One piece must seat a walking robot's switch and cell socket on the head, tie the head to the motor unit, and cover its open gear case. Take x and z from the crankshaft's axis and y backwards from the rear plate. The head's roof, 20 mm wide, lies at z = 30.5; switch and socket cover y = -16 to -8.5 there. Three M2 standoffs end at y = 8, at (0, 11) and (±11, -7), and the case adds an M2 screw at (-11, 14.3). A 1 mm gear axle needs support at (-6.8, 3.2). An 8 mm nave turns through the cover on the crank's axis, before a 12.4 mm gear that must stay in. Fixed pin ends reach y = 8.4 at (-6.3, 11.8) and, with a 3 mm collar, y = 9.8 at (6.3, 11.8) and (-15.3, 11.8). 400 a year.

Roof and gear case stand square to each other, so one strip of 1 mm PVC with a single hot bend can serve both. The seat is as wide as the roof, 20 mm. Behind it a 7 mm tail runs back and turns down at the standoffs' ends, where it widens to a 27 mm lid.

The lid clears the nave by 0.5 mm, and by 1 mm at the right, and still overlaps the larger gear's rim enough to keep it in. At the upper right the lid is cut away, because the collared pin passes right through its plane. The inner left pin only enters it by 0.4 mm, and a 2.4 mm hole is enough. The outer left pin's collar passes the lid's edge with 0.3 mm to spare.

At full thickness the cut at the right runs on down to z = -4.5, as a leg's screw head swings past at y = 7.8, only 0.2 mm before the lid's plane. Left open, it would bare over a quarter of the gear's rim beside the nave. So a web of 0.5 mm, flush with the lid's back, closes the cut up to z = 7.5. It covers the gear's teeth, laps the case by 1 mm at the right, and lies 0.7 mm behind the screw head.

Screw holes are 2.4 mm as well, so that the seat can settle flat on the roof before the screws are tightened and the glue goes in. The axle's hole is a close 1.05 mm. The blank is die-cut, and its web is milled down to 0.5 mm from the front while the blank is still flat. The lid is drilled in a jig after bending.

CAD program (CadQuery, mm):

```python
"""Stay. A seat for switch and socket; its tail lies on the standoffs, and is the gear case's lid.

x and z are the brief's; y starts at the front plate's front face, so that the brief's y = 0 lies at y = 26 here.
"""

import math
import cadquery as cq

SHEET = 1
BEND_R = 1
WIDE_HOLE = 2.4
PLATE_GAP = 24
DEPTH = PLATE_GAP + 2 * SHEET
PIN_Z = 11.8
INNER_X = 6.3
TOP_SCREW_Z = 11
BRIDGE_TOP = 22
HEAD_W = 20
SLEEVE_H = 8.5
SLEEVE_TOP = BRIDGE_TOP + SLEEVE_H
SEAT_FRONT, SEAT_BACK = 4.2, 16.5
SEAT_TOP = SLEEVE_TOP + SHEET
STAY_W = 7
MODULE = 0.3
MESH_PLAY = 0.05
PINION_TEETH = 10
WHEEL_TEETH = 40
IDLER_ANGLE = 155
AXLE_D = 1
AXLE_FIT = 0.05
CASE_R = 1
EAR_R = 2.5
MOUNT_X, MOUNT_Z, EAR_Z = 11, -7, 14.3
STANDOFF_L = 8
WINDOW, WINDOW_R = 9, 4  # the stay's opening for the output wheel's nave
WEB_W, WEB_BORE, WEB_T = 7.5, 10, 0.5  # covers the wheel's rim at the right, thin enough to clear a leg's screw head
STAY_Y = DEPTH + STANDOFF_L
CASE_Y = STAY_Y + SHEET
SPUR_CENTRES = MODULE * (PINION_TEETH + WHEEL_TEETH) / 2 + MESH_PLAY
IDLER_X, IDLER_Z = SPUR_CENTRES * math.cos(math.radians(IDLER_ANGLE)), SPUR_CENTRES * math.sin(math.radians(IDLER_ANGLE))
STAY_FOOT = EAR_Z + EAR_R
EARS = [(-MOUNT_X, EAR_Z), (-MOUNT_X, MOUNT_Z), (MOUNT_X, MOUNT_Z)]
LID_X, LID_BOTTOM = MOUNT_X + EAR_R, MOUNT_Z - EAR_R
LID = [(-STAY_W / 2, STAY_FOOT), (-LID_X, STAY_FOOT, EAR_R), (-LID_X, LID_BOTTOM, EAR_R), (LID_X, LID_BOTTOM, CASE_R), (LID_X, -WINDOW / 2, CASE_R),
       (-WINDOW / 2, -WINDOW / 2, WINDOW_R), (-WINDOW / 2, WINDOW / 2, WINDOW_R), (STAY_W / 2, WINDOW / 2, CASE_R), (STAY_W / 2, STAY_FOOT)]
STANDOFFS = [(0, TOP_SCREW_Z), *EARS[1:]]
STAY_HOLES = [(IDLER_X, IDLER_Z, AXLE_D + AXLE_FIT), *((x, z, WIDE_HOLE) for x, z in (*STANDOFFS, EARS[0], (-INNER_X, PIN_Z)))]

# The edge of a bent strip, in the YZ plane
outer_r = BEND_R + SHEET
strip = (
    cq.Workplane("YZ")
    .moveTo(SEAT_FRONT, SEAT_TOP)
    .lineTo(CASE_Y - outer_r, SEAT_TOP)
    .tangentArcPoint((outer_r, -outer_r))
    .lineTo(CASE_Y, STAY_FOOT)
    .lineTo(STAY_Y, STAY_FOOT)
    .lineTo(STAY_Y, SEAT_TOP - SHEET - BEND_R)
    .tangentArcPoint((-BEND_R, BEND_R))
    .lineTo(SEAT_FRONT, SEAT_TOP - SHEET)
    .close()
    .extrude(HEAD_W / 2, both=True)
)
sides = (
    cq.Workplane("XY", origin=(0, SEAT_BACK, 0))
    .pushPoints([(-(HEAD_W + STAY_W) / 2, 0), ((HEAD_W + STAY_W) / 2, 0)])
    .box(HEAD_W, CASE_Y, SEAT_TOP, centered=(True, False, False))
)
strip = strip.cut(sides)

lid = cq.Workplane("XZ", origin=(0, CASE_Y, 0)).polyline([corner[:2] for corner in LID]).close().extrude(SHEET)
for x, z, radius in LID[1:-1]:
    lid = lid.edges(cq.selectors.NearestToPointSelector((x, CASE_Y - SHEET / 2, z))).fillet(radius)
for x, z, d in STAY_HOLES:
    lid = lid.cut(cq.Workplane("XZ", origin=(x, CASE_Y, z)).circle(d / 2).extrude(SHEET))

# The web, flush with the lid's back
web = (
    cq.Workplane("XZ", origin=(0, CASE_Y, 0))
    .rect(WEB_W, 2 * WEB_W, centered=(False, True))
    .extrude(WEB_T)
    .cut(cq.Workplane("XZ", origin=(0, CASE_Y, 0)).circle(WEB_BORE / 2).extrude(WEB_T))
)

result = strip.union(lid).union(web)
```
